A benchtop mask aligner of about 80 kg stands on a cast-iron base. This part carries one corner of the base and sets its level.

- Level position: the base's underside lies 36 mm above the bench. It must go at least 2 mm lower and 5 mm higher.
- The base has an M12 x 1.75 thread right through its 36 mm thickness. Nothing may stand out at the top.
- A thin M12 nut, 6 mm high, locks against the base's underside.
- A rubber pad, 42 mm in diameter and 3 mm thick, lies between part and bench.
- Worst load: the whole machine set down on one corner, 80 x 9.81 = 785 N.
- It is adjusted from the side, with the machine standing on it.
- Clean room, wiped daily with isopropanol.
- 160 a year.

The part has to carry 785 N and be turned under load. It is round with a thread on it, so it is turned in one piece from free-cutting steel and blackened. How the blackening stands up to isopropanol has to be tested.

The sole is 44 mm across and covers the whole pad, which then sees 785 / 1385 mm² = 0.57 MPa. The M12 stud stands 20 mm deep in the base at the level position. Raised by 5 mm, it still holds over more than one diameter. The body ends 2.5 mm below the lock nut, and that gap is the travel downwards.

The thread ends in a groove of 9.6 mm, the weakest section: 785 / 72 mm² = 11 MPa in plain compression. But a machine set down on one corner is tilted, and may stand on the pad's edge, 21 mm off the axis. That bends the groove with 785 x 21 = 16,500 N mm. Over a section modulus of 87 mm³ this adds 190 MPa, which makes about 200 MPa. Cold-drawn free-cutting steel of this size yields at about 300 MPa, so the groove holds, and the bar has to be bought cold-drawn.

Two spanner flats, 32 mm apart and 6 mm high, lie at the top of the 36 mm body, clear of the nut. The step below them keeps the spanner from slipping down.

CAD program (CadQuery, mm):

```python
"""Foot. Its sole is z = 0, which lies on the pad, 3 mm above the bench."""

import cadquery as cq

RELIEF = {5: 1.3, 6: 1.6, 12: 2.5, 22: 1.5, 25.4: 1.6}  # width of the groove in which a thread ends

BASE_Z = 36
FOOT_D = 44
FOOT_PAD_T = 3
FOOT_NUT_T = 6

stud = BASE_Z - FOOT_NUT_T - FOOT_PAD_T
neck = stud - RELIEF[12]

foot = (
    cq.Workplane("XZ")
    .polyline([
        (0, 0), (FOOT_D / 2, 0), (FOOT_D / 2, 11), (18, 16), (18, neck), (4.8, neck),
        (4.8, stud), (6, stud), (6, stud + 25), (5, stud + 26), (0, stud + 26),
    ])
    .close()
    .revolve(360, (0, 0, 0), (0, 1, 0))
)
foot = foot.edges(cq.selectors.NearestToPointSelector((0, 0, 11))).fillet(4)
foot = foot.edges(cq.selectors.NearestToPointSelector((0, 0, 16))).fillet(3)

flats = (
    cq.Workplane("XY", origin=(0, 0, neck - 6))
    .pushPoints([(-21, 0), (21, 0)])
    .rect(10, 40)
    .extrude(6)
)
foot = foot.cut(flats)

result = foot
```
